- One sheet of a stepper motor's rotor. Four cores, each 5.5 mm long, sit on one sleeve with a ring magnet inside each pair.
- Datum: the rotor's axis and the middle of the sleeve's groove.
- Sleeve: 14.95 mm across, with a groove 3 mm wide whose floor is 6.3 mm from the axis.
- Magnets: 26 mm outside.
- Stator: bore 32 H6, teeth 0.8 mm wide at a pitch of 7.2°. The gap must be 0.06 mm a side.
- Across each magnet the two cores must stand half a tooth apart.
- Holding torque: about 0.77 N m.
- 264,000 sheets a year.

A 7.2° pitch makes 50 teeth. The gaps between them are 1.1 mm wide and, once the rotor is ground to 31.88 mm, 0.7 deep, which leaves teeth of 0.9 mm.

Half a tooth of offset would normally take two kinds of sheet. Here the nearest tooth stands 1.8° from the key, a quarter pitch. Turn a core over and it stands 1.8° the other way, so the two differ by 3.6° and one die serves all four cores. Two 2 mm holes on a 10.5 mm radius, 45° and 225° from the key, take stacking pins and show which way up a core lies.

The key is 2.98 mm wide and reaches in to 6.5 mm. Bore, key and teeth are cut from 0.5 mm M400-50A in one stroke of a compound die, so they cannot shift against each other. The bonded cores are then ground to h6 on the shaft, since a 0.06 mm gap forgives no stacking error. The die therefore cuts the sheet 32.08 mm across, with 0.1 mm a side to grind off. A core can sit 0.025 mm off centre on its sleeve, and grinding a sheet of 31.88 mm true would take it down to 31.83 mm and open the gap to 0.085 mm. With the stock, the wheel still takes 0.075 mm off the low side. The tooth gaps are cut 0.8 mm deep, so that 0.7 is left after grinding.

CAD program (CadQuery, mm):

```python
"""Rotor lamination."""

import cadquery as cq

KEY_PLAY = 0.02
SHEET = 0.5
ROTOR_TEETH = 50
BORE = 32
AIR_GAP = 0.06
GRIND_STOCK = 0.1  # a side, ground off once the cores are on the shaft
TOOTH_H = 0.7
ROTOR_GAP_W = 1.1
CORE_BORE = 15
CORE_KEY_W, CORE_KEY_TO, STACK_PIN_D, STACK_PIN_RADIUS = 3, 6.5, 2, 10.5
TOOTH_TURN = 90 / ROTOR_TEETH

r = BORE / 2 - AIR_GAP  # as ground; the tooth gaps are set out from it
key = (
    cq.Workplane("XY")
    .box(CORE_KEY_W, CORE_KEY_W - KEY_PLAY, SHEET, centered=(False, True, False))
    .translate((CORE_KEY_TO, 0, 0))
)
sheet = (
    cq.Workplane("XY")
    .circle(r + GRIND_STOCK)
    .circle(CORE_BORE / 2)
    .extrude(SHEET)
    .polarArray(r, TOOTH_TURN + 180 / ROTOR_TEETH, 360, ROTOR_TEETH)
    .rect(2 * TOOTH_H, ROTOR_GAP_W)
    .cutBlind(SHEET)
    .union(key)
    .polarArray(STACK_PIN_RADIUS, 45, 360, 2)  # holes for the stacking pins, which also tell a core's two sides apart
    .circle(STACK_PIN_D / 2)
    .cutBlind(SHEET)
)

result = sheet
```
